Gas cells look down through the floor of a box under a travelling robot. They need a guard that lets air in and keeps fingers and lumps of coal out.

From the centre of each floor window, which is 48 × 30 mm: two cells sit at x = ±12, breathing through 15 mm mouths in a foam pad that rests on the guard. The 2.66 mm floor has four M3 threads at x = ±21, y = ±22 for the guard alone. M3 screws also pass guard and floor at x = ±30, y = ±22, into the posts of a circuit board.

A camera hood sweeps 8.4 mm below the floor, and M3 cap heads take 3 mm of that. Two windows per robot, so 120 a year. Wet, dusty air.

Height is scarce: under a 1.52 mm sheet and 3 mm screw heads, the hood still has 3.9 mm. So the guard is a flat plate with no frame or fold, laser-cut from stainless sheet because bare hole edges would rust. Tumbling takes off the burrs.

It has 54 holes of 3 mm in nine columns and six rows, 5 mm apart. They cover 43 × 28 mm, inside the window. The 2 mm webs are wider than the sheet is thick, so the plate stays flat when cut. About 27 % of the window is open, and each cell's mouth has four holes wholly clear, with others partly so.

The plate is 72 × 56 mm. The four inner screws hold it while the board is out; the four at the corners clamp plate, floor and board posts together.

The part in build123d (millimetres):

```python
"""Gas grille."""

import math
from typing import NamedTuple
from build123d import *

UP = (0, 0, 1)
BOTH = (-1, 1)
PITCH = {2: 0.4, 3: 0.5, 4: 0.7, 5: 0.8, 6: 1, 8: 1.25, 12: 1.5, 16: 1.5}
CLEAR = {2: 2.4, 3: 3.4, 4: 4.5, 5: 5.5, 6: 6.6, 8: 9}


class Holes(NamedTuple):
    """Like holes that start at these spots, on a face that looks toward out."""

    spots: list
    out: tuple
    d: float
    depth: float
    kind: str = "drilled"  # or "tapped", "reamed"
    blind: bool = False
    sink: float = 0  # countersink's diameter

    @property
    def core(self):
        """A tapped hole's drill: its diameter and how deep it goes."""
        return math.ceil(round(self.d - PITCH[self.d], 2) * 10) / 10, self.depth + 2 * PITCH[self.d] * self.blind

    @property
    def middles(self):
        """Points on the holes' axes, half way in."""
        return [list(Vector(spot) - Vector(self.out) * self.depth / 2) for spot in self.spots]

    def places(self, lift=0):
        """Where screws stand whose heads bear so far above the face."""
        return [facing(Vector(spot) + Vector(self.out) * lift, self.out) for spot in self.spots]


def facing(spot, out):
    """A place whose z points toward out."""
    return Plane(origin=spot, z_dir=out).location


def drill(*patterns):
    for holes in patterns:
        with Locations(*holes.places()):
            Cylinder(holes.d / 2, holes.depth, align=(Align.CENTER, Align.CENTER, Align.MAX), mode=Mode.SUBTRACT)
            if holes.kind == "tapped" and holes.blind:
                Cylinder(holes.core[0] / 2, holes.core[1], align=(Align.CENTER, Align.CENTER, Align.MAX), mode=Mode.SUBTRACT)
            if holes.sink:
                Cone(holes.d / 2, holes.sink / 2, (holes.sink - holes.d) / 2, align=(Align.CENTER, Align.CENTER, Align.MAX), mode=Mode.SUBTRACT)


def corners(x, y, z, about=0):
    """Four spots round x = about."""
    return [(about + i * x, j * y, z) for i in BOTH for j in BOTH]


def outline(points, plane=Plane.XY):
    """A closed sketch through (u, v) or (u, v, corner radius)."""
    with BuildSketch(plane) as sketch:
        with BuildLine():
            Polyline(*[p[:2] for p in points], close=True)
        make_face()
        for u, v, radius in (p for p in points if len(p) > 2 and p[2] > 0):
            fillet(sketch.vertices().sort_by_distance((u, v, 0))[0], radius)
    return sketch.sketch


def prism(points, plane, start, end, mode=Mode.ADD):
    """Extrudes an outline on the plane from start to end along the plane's normal."""
    extrude(outline(points, plane.offset(start)), amount=end - start, dir=plane.z_dir, mode=mode)


def slab(length, width, radius, low, high, at=(0, 0), mode=Mode.ADD, plane=Plane.XY):
    """Extrudes a rectangle with round corners."""
    prism([(at[0] + i * length / 2, at[1] + j * width / 2, radius) for i, j in ((1, 1), (-1, 1), (-1, -1), (1, -1))], plane, low, high, mode)


GRILLE = (72, 56)
GRILLE_T = 1.52
GRILLE_SCREW = (30, 22)
VENT_D = 3
VENT_PITCH = 5
GRILLE_RIM_SCREW = (21, 22)  # these hold each grille to the floor; those at its corners carry the gas board
GRILLE_BOLTS, GRILLE_RIM_BOLTS = (Holes(corners(*at, GRILLE_T), UP, CLEAR[3], GRILLE_T) for at in (GRILLE_SCREW, GRILLE_RIM_SCREW))


def perforations(columns, rows):
    return Holes([((i - (columns - 1) / 2) * VENT_PITCH, (j - (rows - 1) / 2) * VENT_PITCH, GRILLE_T) for i in range(columns) for j in range(rows)], UP, VENT_D, GRILLE_T)


with BuildPart() as grille:
    slab(*GRILLE, 4, 0, GRILLE_T)
    drill(GRILLE_BOLTS, GRILLE_RIM_BOLTS, perforations(9, 6))

result = grille.part
```
